Three of these turn in series in a toy gearbox, each slowing the next by 3.8:1, so 300,000 are needed a year. Each runs free on a steel axle, 2 mm thick or a hexagon of 2 mm over its corners. Neighbouring axles are 9.6 mm apart, and the wheel that this part drives lies 3 mm below its own wheel, underside to underside, and is 1.5 mm thick. The first one is driven by an 8-tooth pinion of module 0.4, shift +0.4, at 9.2 mm. On one axle a hub stands 3.6 mm below the underside of the wheel. Case ribs guide the upper face within 4.1 mm of the axis. The last one passes about 3 mN·m at stall; the first turns at 2,100 rpm at the motor's rated 1.2 V and at over 4,200 rpm in full sun, dry.

With module 0.4, 9.6 mm centres hold 48 teeth, and 3.8:1 splits them into 38 and 10. One piece then serves all three places from one mould. I mould it in acetal because that runs dry on steel and, at loads this small, on its own kind too.

The wheel is 1.5 mm thick. The pinion hangs 3.3 mm below it, so it covers the next wheel's full width with 0.3 mm over, and stays 0.3 mm off the hub. A shift of +0.4 on the pinion and −0.4 on the wheel thickens the pinion's teeth. The worst tooth load is 3 / 2 = 1.5 N.

The bore is 2.15 mm and leaves 0.48 mm of wall under the pinion's roots, which are rounded. The gate sits in a well 0.4 mm deep, 5.3 mm from the axis, outside the ribs' track, so its pip never rubs.

The part in build123d (millimetres):

```python
"""Compound gear. The wheel stands on z = 0, its pinion hangs below."""

import math
from build123d import *

FINE_DRAFT = 0.6  # degrees; the default of boss(), which nothing in this part uses
GEAR_PLAY = 0.15  # running play on the axle, on the diameter
LEAD = 0.3  # lead-in chamfers
MODULE, PRESSURE_ANGLE, BACKLASH, ROOT_ROUND = 0.4, 20, 0.05, 0.2
PINION_TOOTH = (0.4, 0.9, 1.5)
GEAR_TOOTH = (-0.4, 1.3, 1.1)
GATE_AT, GATE_WELL = (5.3, 0), (1.8, 0.4)  # each spur gear's gate lies in a well, outside the tracks of the ribs: diameter, depth
PINION_TEETH = 10
GEAR_TEETH = 38
GEAR_WIDTH = 1.5
PINION_WIDTH = 3.3
SHAFT_D = 2


def polar(radius, angle, centre=(0, 0)):
    return (centre[0] + radius * math.cos(math.radians(angle)), centre[1] + radius * math.sin(math.radians(angle)))


def outline(points, radius=0, wall=0):
    """A closed sketch, or what a wall leaves inside it. A third number at a point bows the edge that leaves it by that sagitta."""
    with BuildSketch() as sketch:
        with BuildLine():
            for a, b in zip(points, [*points[1:], points[0]]):
                SagittaArc(a[:2], b[:2], a[2]) if len(a) > 2 else Line(a, b[:2])
        make_face()
        if wall:
            offset(amount=-wall, kind=Kind.INTERSECTION)
        if radius:
            fillet(sketch.vertices(), radius)
    return sketch.sketch


def boss(at, d, z0, z1, draft=FINE_DRAFT, tip=0, mouth=0, land=0, mode=Mode.ADD):
    """A round boss, d across at z0 and narrowing toward z1. tip: a chamfer at z1; mouth: a flare at z0; land: a parallel length at z0."""
    way, length = math.copysign(1, z1 - z0), abs(z1 - z0)
    drafted = length > land + tip + 0.1
    end = d / 2 - (length - land) * math.tan(math.radians(draft if drafted else 0))
    root = [(d / 2 + mouth, z0), (d / 2, z0 + way * mouth)] if mouth else [(d / 2, z0)]
    if land and drafted:
        root.append((d / 2, z0 + way * land))
    top = [(end, z1 - way * tip), (end - tip, z1)] if tip else [(end, z1)]
    return revolve(Pos(*at) * (Plane.XZ * outline([(0, z0), *root, *top, (0, z1)])), Axis((*at, 0), (0, 0, 1)), mode=mode)


def bore(at, d, z0, z1, draft=0, mouth=LEAD):
    """A hole that is entered at z0."""
    boss(at, d, z0, z1, draft=draft, mouth=mouth, mode=Mode.SUBTRACT)


def gate_well(at, z):
    """Keeps the gate's pip below a face that runs."""
    bore(at, GATE_WELL[0], z, z - GATE_WELL[1], 20, 0)


def teeth(module, count, tooth, backlash=BACKLASH, sunk=0, rounded=0):
    """An involute wheel with a tooth on +X. sunk takes the same amount off every face; rounded is the depth of a round root."""
    (shift, addendum, dedendum), pitch, angle = tooth, module * count / 2, math.radians(PRESSURE_ANGLE)
    base, root, tip = pitch * math.cos(angle), pitch - module * (dedendum - shift) - sunk, pitch + module * (addendum + shift) - sunk
    thick = module * (math.pi / 2 + 2 * shift * math.tan(angle)) - backlash / 2 - 2 * sunk
    involute = lambda a: math.tan(a) - a
    half = lambda r: math.degrees(thick / (2 * pitch) + involute(angle) - involute(math.acos(min(base / r, 1))))
    foot = max(base, root)
    flank = [foot, (foot + tip) / 2, tip]
    with BuildSketch() as sketch:
        with BuildLine():
            for k in range(count):
                middle, following = k * 360 / count, (k + 1) * 360 / count
                for side in (-1, 1):
                    ThreePointArc(*[polar(r, middle + side * half(r)) for r in flank])
                    if foot > root:
                        Line(polar(root + rounded, middle + side * half(foot)), polar(foot, middle + side * half(foot)))
                Line(polar(tip, middle - half(tip)), polar(tip, middle + half(tip)))
                start, end = polar(root + rounded, middle + half(foot)), polar(root + rounded, following - half(foot))
                ThreePointArc(start, polar(root, (middle + following) / 2), end) if rounded else Line(start, end)
        make_face()
    return sketch.sketch


with BuildPart() as gear:
    extrude(teeth(MODULE, GEAR_TEETH, GEAR_TOOTH), GEAR_WIDTH)
    extrude(teeth(MODULE, PINION_TEETH, PINION_TOOTH, rounded=ROOT_ROUND), -PINION_WIDTH)
    bore((0, 0), SHAFT_D + GEAR_PLAY, GEAR_WIDTH, -PINION_WIDTH)
    gate_well(GATE_AT, GEAR_WIDTH)

result = gear.part
```
